A floor robot of 2.95 kg, moving at 0.3 m/s, needs a front shell that senses knocks by moving 4 mm back, or up to 2.5 mm sideways, against 2 to 3 N from two levers. Measured from the body's centre at floor level, it slides on a chassis wall 3.5 mm thick, of 144.5 mm radius about a point 4 mm behind the centre, both taken at its foot, 10 mm high, with 0.6 degrees of draft on each face; the wall's top is 62.8 mm high and 2.4 mm thick, and stands only at 8 to 15, 34 to 37 and beyond 83 degrees to each side of the front, between gaps for sensors, levers and drives; the top shell starts at 65.3, its nearest screw bosses, 5.6 mm thick there, stand 138 mm to each side and 8 mm behind the centre, the body's full-width shoulder stands 18 mm behind the centre, and 45 degree ramps start 140.4 mm to each side and 8 mm ahead, where a slot through the wall, open above 52 mm, runs back to 1 mm ahead. It carries a 2 mm thick infrared window from 36 to 60 mm high, before sensors at 0 and ±28 degrees, and a lower strip held by eight 2.2 mm screws from below at 17.5 mm; 100,000 are needed a year, with few side-moving mould parts.

The shell has to slide, stop and carry the window without extra guides. I mould it in PC-ABS, which is tough enough for daily knocks.

A top flange 2.1 mm thick runs in the 2.5 mm gap between wall and top shell. Two hooks reach 4 mm down behind the wall and stop the forward motion. The end faces stand 14 mm behind the centre, so they meet the shoulder after 4 mm. Near each end a 2 mm fin with a 45 degree tip rides on the ramp, and a push from the side moves that end back.

The skirt is 3.3 mm thick. The window lies in a 2 mm recess that leaves about 2.2 mm of wall, with three openings of 22 × 9 mm for the sensors. Recess and openings all face forward, so one mould slide forms them. Eight bosses take the strip's screws.

The model, in build123d:

```python
"""Bumper."""

import math
from build123d import *

DRAFT, POST_DRAFT = 0.6, 0.8
WALL = 3.5  # chassis, top shell
SMALL_PILOT = 1.75
SMALL_BOSS = 4.4
SEAT = 7.5  # the longest bore that is moulded without draft
HEIGHT = 75
BELLY = 10
TRAVEL = 4  # of the bumper
FRONT_R = 144.5  # the chassis's front wall, about the centre of the bumper pushed home
STEP_Y = 18  # where the full-width rear begins
SEAM = 50
FRONT_RIM = 62.8
BUMPER_Z = 17.5
BUMPER_TOP = 65
SKIRT_R, BAND_R, BAND_IN = 155.8, 152.6, 148.2
WINDOW_Z, WINDOW_R, WINDOW_END = (36, 60), 150.6, -10.5
STRIP_SCREW_R = 152
STRIP_SCREW_ANGLES = [s * a for a in (10, 30.5, 56, 84.5) for s in (1, -1)]
SIDE_TRAVEL, GUIDE, GUIDE_T = 2.5, (140.4, -8), 2  # the guides' tips ride up 45 degree ramps, so that a push from the side moves that end back
EYE_ANGLES = (0, 28, -28)
EYE_Z = 47


def on_rim(r, angle):
    """A place at this radius and angle from the front: its x lies along the rim, its y points inward."""
    return Rot(0, 0, angle) * Pos(0, -r)


def xy(place):
    return place.position.X, place.position.Y


STRIP_SCREWS = [xy(on_rim(STRIP_SCREW_R, a)) for a in STRIP_SCREW_ANGLES]


def rect(x0, x1, y0, y1, r=0):
    with BuildSketch() as sketch:
        with Locations(((x0 + x1) / 2, (y0 + y1) / 2)):
            RectangleRounded(abs(x1 - x0), abs(y1 - y0), r) if r else Rectangle(abs(x1 - x0), abs(y1 - y0))
    return sketch.sketch


def box_at(centre, w, h, r=0):
    return rect(centre[0] - w / 2, centre[0] + w / 2, centre[1] - h / 2, centre[1] + h / 2, r)


def discs(points, d):
    with BuildSketch() as sketch:
        with Locations(*points):
            Circle(d / 2)
    return sketch.sketch


def disc(d, centre=(0, 0)):
    return discs([centre], d)


def outline(*corners):
    """A face through these corners; a corner in square brackets is a point on an arc between its neighbours."""
    edges, ring = [], [*corners, corners[0]]
    for k, corner in enumerate(corners):
        if isinstance(corner, list):
            edges.append(Edge.make_three_point_arc(ring[k - 1], tuple(corner), ring[k + 1]))
        elif not isinstance(ring[k + 1], list):
            edges.append(Edge.make_line(corner, ring[k + 1]))
    face = Face(Wire(edges))
    return Sketch([face if face.normal_at().Z > 0 else -face])


def drafted(sketch, z0, z1, draft=DRAFT):
    """Solids that have the sketch's size at z0 and narrow toward z1; a negative draft widens them."""
    solids = [Solid.extrude(Pos(0, 0, z0) * face, (0, 0, z1 - z0)) for face in sketch.faces()]
    if draft:
        neutral = Plane((0, 0, z0), z_dir=(0, 0, z1 - z0))
        solids = [s.draft([f for f in s.faces() if abs(f.normal_at().Z) < 0.5], neutral, draft) for s in solids]
    return solids


def pad(sketch, z0, z1, draft=DRAFT, on=Plane.XY):
    add([on * s for s in drafted(sketch, z0, z1, draft)])


def pocket(sketch, z0, z1, draft=DRAFT, on=Plane.XY):
    add([on * s for s in drafted(sketch, z0, z1, draft)], mode=Mode.SUBTRACT)


def posts(points, d, tip, root):
    pad(discs(points, d), tip, root, -POST_DRAFT)


def core_pins(points, d, mouth, end):
    """Straight where the screw grips, and drafted beyond."""
    if abs(end - mouth) < SEAT + 1:
        return drafted(discs(points, d), mouth, end, 0)
    step = mouth + math.copysign(SEAT, end - mouth)
    return drafted(discs(points, d), mouth, step, 0) + drafted(discs(points, d), step, end, 1)


def pilots(points, d, mouth, end):
    add(core_pins(points, d, mouth, end), mode=Mode.SUBTRACT)


def revolved(*profile, arc=360):
    """A solid about z from corners (radius, z); a part of a turn is centred on the front."""
    return Rot(0, 0, -90 - arc / 2) * Solid.revolve(Plane.XZ * outline(*profile).face(), arc, Axis.Z)


def turned(*profile, mode=Mode.ADD):
    add(Solid.revolve(Plane.XZ * outline(*profile).face(), 360, Axis.Z), mode=mode)


def mirrored(sketch):
    return sketch + Sketch([-f if f.normal_at().Z < 0 else f for f in sketch.mirror(Plane.YZ).faces()])


def front_half(y=STEP_Y - TRAVEL):
    return drafted(rect(-170, 170, -170, y), 0, HEIGHT, 0)[0]


(low, high), gx, gy = WINDOW_Z, GUIDE[0], GUIDE[1] + 0.1
hook_r = FRONT_R - WALL + (FRONT_RIM - BELLY) * math.tan(math.radians(DRAFT)) - 0.05
with BuildPart() as bumper:
    turned((SKIRT_R - 3.3, BUMPER_Z), (SKIRT_R, BUMPER_Z), (SKIRT_R - 0.15, 31.5), (BAND_R, 35.3), (BAND_R - 0.3, BUMPER_TOP - 1.5), [BAND_R - 0.75, BUMPER_TOP - 0.45], (BAND_R - 1.8, BUMPER_TOP),
           (134, BUMPER_TOP), (134, FRONT_RIM + 0.1), (BAND_IN, FRONT_RIM + 0.1), (BAND_IN + 0.3, 34), (SKIRT_R - 3.45, 30))
    # Flange that rides on the chassis's wall, with two hooks behind it
    hooks = mirrored(rect(22, 34, -150, -120))
    pocket(disc(2 * hook_r, (0, TRAVEL)) - (hooks - disc(2 * hook_r - 4, (0, TRAVEL))), FRONT_RIM, HEIGHT, 0)
    pad(hooks & disc(2 * hook_r, (0, TRAVEL)) - disc(2 * hook_r - 4, (0, TRAVEL)), FRONT_RIM + 0.1, FRONT_RIM - 4)
    # Side guides; the flange is wider before them, and gives way to the top shell's bosses behind them
    pad(mirrored(outline((gx + 0.7, gy), (BAND_IN + 1, gy), (BAND_IN + 1, gy + GUIDE_T), (gx, gy + GUIDE_T), (gx, gy + 0.7))), FRONT_RIM + 0.2, SEAM + 3)
    pad(mirrored(rect(gx - SIDE_TRAVEL, BAND_IN, gy - 10, gy + GUIDE_T)), FRONT_RIM + 0.1, BUMPER_TOP, 0)
    pocket(mirrored(rect(gx - 5, gx + SIDE_TRAVEL + 1.2, gy + 6, STEP_Y)), FRONT_RIM, HEIGHT, 0)
    posts(STRIP_SCREWS, SMALL_BOSS, BUMPER_Z, 32)
    pad(discs(STRIP_SCREWS, SMALL_BOSS + 0.3) & disc(2 * BAND_R), 32, 35, 0)
    pilots(STRIP_SCREWS, SMALL_PILOT, BUMPER_Z, 29)
    add(drafted(rect(-170, 170, -170, STEP_Y - TRAVEL), BUMPER_Z, HEIGHT), mode=Mode.INTERSECT)
    # Recess for the window, and the sensors' apertures behind it
    add(revolved((WINDOW_R, low), (WINDOW_R + 3, low - 0.8), (WINDOW_R + 3, high + 0.8), (WINDOW_R, high)) & front_half(WINDOW_END), mode=Mode.SUBTRACT)
    for angle in EYE_ANGLES:
        x, y = xy(on_rim(BAND_IN + 1, angle))
        pocket(box_at((x, EYE_Z + 3), 22, 9, 2), 10 - y, -10 - y, 1, Plane.XZ)

result = bumper.part
```
